- Carries a hand knob's turn across to a large ring that sets a mower's cutting height. Both neighbours rest on their seats but can lift, and this part must keep them down.
- Datum: its axis, at the gears' common underside.
- Pinion: module 2, 20°, 20 teeth, 8 mm high, 80 mm to the rear. Its shaft above the teeth is ⌀22.4.
- Ring: 63 teeth, 8 mm high, 123 mm to the front, with a ⌀103.4 collar above its teeth.
- Fixed post: ⌀11.3 at the foot, ⌀11 at the top, 13.3 mm high, closed by a ⌀15 washer. It stands on a ⌀20 face.
- Room: 65 mm radius, 20 mm height.
- Motion: about a third of a turn, by hand, now and then. No regreasing.
- Worst load: 5 N m on the pinion against a jam.
- Sealed, dry housing; 20,000 a year.

The distances settle the size: 80 mm from a 20-tooth pinion at module 2 leaves 60 teeth, and the same count suits the ring at 123 mm. A jam puts 5 N m / 20 mm = 250 N on a tooth. Over 8 mm of width that is about 37 MPa, which acetal bears for a moment, and acetal needs no grease.

To hold the neighbours down, the 2.4 mm web sits on top of the teeth and reaches out to 63.5 mm radius. It overlaps both gears by 5.5 mm, with 0.4 mm of air above them, and clears the pinion's shaft by 5 mm. That replaces a retainer on each neighbour.

Below the web, the gear is hollow between rim and hub, with six ribs, so the plastic stays thin and the teeth keep their shape. The hub is 13 mm high, which leaves 0.3 mm of play under the washer. Its bore tapers with the post. Everything draws in one direction from a flat parting.

The model, in build123d:

```python
"""Idler gear. Its web overhangs the teeth and keeps the pinion and the ring down."""

import math
from build123d import *

SLOPE = math.tan(math.radians(1))  # usual draft
MODULE = 2
IDLER = 60
GEAR_WIDE = 8


def polar(r, angle, centre=(0, 0)):
    return centre[0] + r * math.cos(math.radians(angle)), centre[1] + r * math.sin(math.radians(angle))


def ruled(*wires):
    return Solid.make_loft(wires, ruled=True)


def section(profile):
    """Half a section about the z axis, from (radius, z) points."""
    return Face(Wire.make_polygon([(r, 0, z) for r, z in profile]))


def rib(a, b, tip, root, t=1.6, slope=SLOPE * 0.6):
    """A straight rib from a to b, t thick at its tip."""
    along = (Vector(b) - Vector(a)).normalized()
    across = Vector(-along.Y, along.X)
    sections = []
    for z, grow in ((tip, 0), (root, slope * abs(root - tip))):
        p, q, w = Vector(*a, z) - along * grow, Vector(*b, z) + along * grow, across * (t / 2 + grow)
        sections.append(Wire.make_polygon([p - w, q - w, q + w, p + w]))
    return ruled(*sections)


def toothed(teeth, phase):
    """Outline of a spur gear, pressure angle 20 degrees, with a tooth at the angle phase."""
    pitch = MODULE * teeth / 2
    base, root, tip = pitch * math.cos(math.radians(20)), pitch - 1.25 * MODULE, pitch + MODULE
    involute = lambda r: math.tan(a := math.acos(min(base / r, 1))) - a
    half = lambda r: math.degrees((math.pi * MODULE / 4 - 0.12) / pitch + involute(pitch) - involute(r))
    start, edges = max(base, root), []
    radii = (start, (start + 2 * pitch + tip) / 4, tip)
    for k in range(teeth):
        a, b = phase + 360 * k / teeth, phase + 360 * (k + 1) / teeth
        up, down = ([polar(r, a + way * half(r)) for r in radii[::-way]] for way in (-1, 1))
        gap = [down[-1], *([polar(root, a + half(start)), polar(root, b - half(start))] if root < base else []), polar(start, b - half(start))]
        edges += [Edge.make_three_point_arc(*up), Edge.make_line(up[-1], down[0]), Edge.make_three_point_arc(*down), *(Edge.make_line(p, q) for p, q in zip(gap, gap[1:]))]
    return Face(Wire(edges))


web, pitch = GEAR_WIDE + 0.4, MODULE * IDLER / 2
with BuildPart() as idler:
    extrude(toothed(IDLER, 90), web, dir=(0, 0, 1))
    revolve(section([(0, web), (pitch + 3.5, web), (pitch + 3.5, web + 2.4), (9, web + 2.4), (8.9, 13), (0, 13)]), Axis.Z)
    revolve(section([(8.8, 0), (pitch - 5, 0), (pitch - 5.2, web), (9, web)]), Axis.Z, mode=Mode.SUBTRACT)
    add([rib(polar(8, a), polar(pitch - 4.5, a), 2, web + 1) for a in range(0, 360, 60)])
    revolve(section([(0, 0), (6.2, 0), (5.8, 0.4), (5.7, 13), (0, 13)]), Axis.Z, mode=Mode.SUBTRACT)

result = idler.part
```
